A hinged cap on a kettle's spout has to shut by itself against steam, and this part turns it. On the hinge axis there is an arbor of 9.5 mm, in a space 8.9 mm long and 15 mm across; with the cap shut, the cap offers a flat 7.2 mm from the axis and the fixed handle another 7.5 mm from it, at right angles to the first. Along the handle's flat the space runs on to 9.5 mm from the axis. Shut, it must give at least 80 N mm; after the 50° of opening it may take no more than 300 N mm, so that a finger can hold it there. It works in hot steam several times a day, and 30,000 are needed a year.

The torque may not climb much over 50°, so I want a soft spring wound well up when fitted. Five coils of 1.3 mm wire at a mean diameter of 12 mm give about 2.2 N mm per degree. Wound up 45° at assembly it gives 99 N mm shut, and 95 x 2.2 = 209 N mm fully open.

The wire is hard stainless spring steel, because of the steam. Its bending stress when open is 32 x 209 / (π x 1.3³), about 970 MPa, or some 1,050 MPa on the inside of the coil. That is high, but usual for such wire.

The coil is 8.4 mm long in the 8.9 mm space. Its bore is 10.7 mm as fitted and shrinks by about 0.3 mm as the cap opens, so it stays free of the arbor.

It is wound left-handed, so opening tightens it. Both ends are straight legs, 6.6 and 8.5 mm long, tilted 5 and 6° outward so that their tips bear on the two flats.

CAD program (CadQuery, mm):

```python
"""Torsion spring, as fitted with the cap shut: wound up 45° from its free form.

Z is the hinge axis; seen from +Z, the cap opens clockwise.
"""

from math import cos, radians, sin
import cadquery as cq

HUB_PLAY = 0.5
HUB_R = 7
SPRING_SEAT = 7.2
WIRE_D = 1.3
COIL_R = 6
COIL_PITCH = 1.35
COILS = 5
LEG_SEATS, LEG_TILTS = (SPRING_SEAT, HUB_R + HUB_PLAY), (5, 6)  # of the cap's leg and the handle's leg
WRAP = 360 * COILS + 90 - sum(LEG_TILTS)
COIL_H = COIL_PITCH * WRAP / 360
LEGS = [(seat - (COIL_R + WIRE_D / 2) * cos(radians(tilt))) / sin(radians(tilt)) for seat, tilt in zip(LEG_SEATS, LEG_TILTS)]


def spring_path():
    """From the tip of the cap's leg, round the coil, to the tip of the handle's leg."""
    coil = cq.Wire.makeHelix(COIL_PITCH, COIL_H, COIL_R, dir=cq.Vector(0, 0, -1), lefthand=True).Edges()[0]
    start, end = coil.startPoint(), coil.endPoint()
    angle = radians(WRAP - 90)
    head_leg = cq.Edge.makeLine(cq.Vector(-COIL_R, LEGS[0], 0), start)
    handle_leg = cq.Edge.makeLine(end, end + cq.Vector(cos(angle), sin(angle), 0) * LEGS[1])
    return cq.Wire.assembleEdges([head_leg, coil, handle_leg])


path = spring_path()
spring = (
    cq.Workplane("XZ", origin=(-COIL_R, LEGS[0], 0))
    .circle(WIRE_D / 2)
    .sweep(path, transition="transformed")
)

result = spring
```
